Design the lifting point under the boom's head, for 900 kg, tested at 1.25 times that. Measure x along the boom from its pivot and z from the boom's axis, boom as set up for assembly.

The inner boom tube is 50 mm wide, with its underside at z = −45, and ends at x = 2920. A collar plate 78 mm wide surrounds it from x = 2862 to 2882 and reaches down to z = −75. Tube and collar are both S355.

The hook hangs on two link plates, 36 mm wide with round ends and 16 mm apart, on an M16 bolt with a 22 mm spacer sleeve between them. The hook's swivel eye, 14 mm thick, hangs between the same plates and reaches up to 34 mm from the bolt's axis; it must pass the lug as the links swing. The boom works from 20° below level to 80° above, so the links must swing freely from leaning forward to lying almost back along the boom, under the collar. Outdoors, painted, 60 a year.

At steep boom angles the load pulls almost straight back along the boom, so the lug should lean on the collar as well as hang from the tube. It is a 15 mm S355 plate, laser-cut, that fits the corner between the two and hooks under the collar. It is welded to both.

The 15 mm leaves 0.5 mm on each side between the links. The 26 mm hole takes the 22 mm spacer loosely, so the hook finds its own line. Its centre is at x = 2897, z = −105. A link lying back then has its edge at z = −87 and clears the collar by 12 mm.

Beside the hole there are about 18 and 15 mm of plate: 8.8 kN over 490 mm² is 18 MPa. Pulled back at 80°, the 39 mm neck at the collar's lower edge sees about 70 MPa; above that, the weld to the collar helps to take the moment. The lower corners are rounded at 26 mm, which keeps the plate there within about 32 mm of the hole's centre. Under load the spacer sits 2 mm off that centre, toward the hook, so the swivel eye passes the plate by about 4 mm.

The part in FreeCAD (millimetres):

```python
"""Head lug. The 900 kg point: the hook's links hang here."""

import math
import FreeCAD as App
import Part
from FreeCAD import Vector

SECOND = (50, 90, 6)
SECOND_X = (1655, 2920)
TIP_X = 2862
ANCHOR_T = 20
JIB_LUG_T = 15
HEAD_LUG = (2897, -105)
TIP_LOW = -75
LINK_SPACER_D = 22


def corner(before, at, after, r):
    """Where an arc of radius r leaves, halves and rejoins the corner at."""
    a, b = (before - at).normalize(), (after - at).normalize()
    half = a.getAngle(b) / 2
    inward = (a + b).normalize()
    centre = at + inward * (r / math.sin(half))
    return at + a * (r / math.tan(half)), centre - inward * r, at + b * (r / math.tan(half))


def outline(points, y):
    """A face at y through (x, z) corners; a third number rounds that corner."""
    spots = [Vector(p[0], y, p[1]) for p in points]
    runs = [corner(spots[k - 1], spots[k], spots[(k + 1) % len(spots)], p[2]) if p[2:] else (spots[k],) for k, p in enumerate(points)]
    edges = []
    for run, following in zip(runs, runs[1:] + runs[:1]):
        if len(run) == 3:
            edges.append(Part.Arc(*run).toShape())
        if (following[0] - run[-1]).Length > 1e-6:
            edges.append(Part.LineSegment(run[-1], following[0]).toShape())
    return Part.Face(Part.Wire(edges))


(x, z), collar, floor = HEAD_LUG, TIP_X + ANCHOR_T, -SECOND[1] / 2
profile = outline([(TIP_X + 2, TIP_LOW), (x - 29, z - 30, 26), (x + 31, z - 30, 26), (SECOND_X[1] - 2, floor), (collar + 5, floor), (collar, floor - 5), (collar, TIP_LOW)], -JIB_LUG_T / 2)
lug = profile.extrude(Vector(0, JIB_LUG_T, 0))
hole = Part.makeCylinder((LINK_SPACER_D + 4) / 2, JIB_LUG_T + 2, Vector(x, -JIB_LUG_T / 2 - 1, z), Vector(0, 1, 0))

result = lug.cut(hole)
Part.show(result)
```
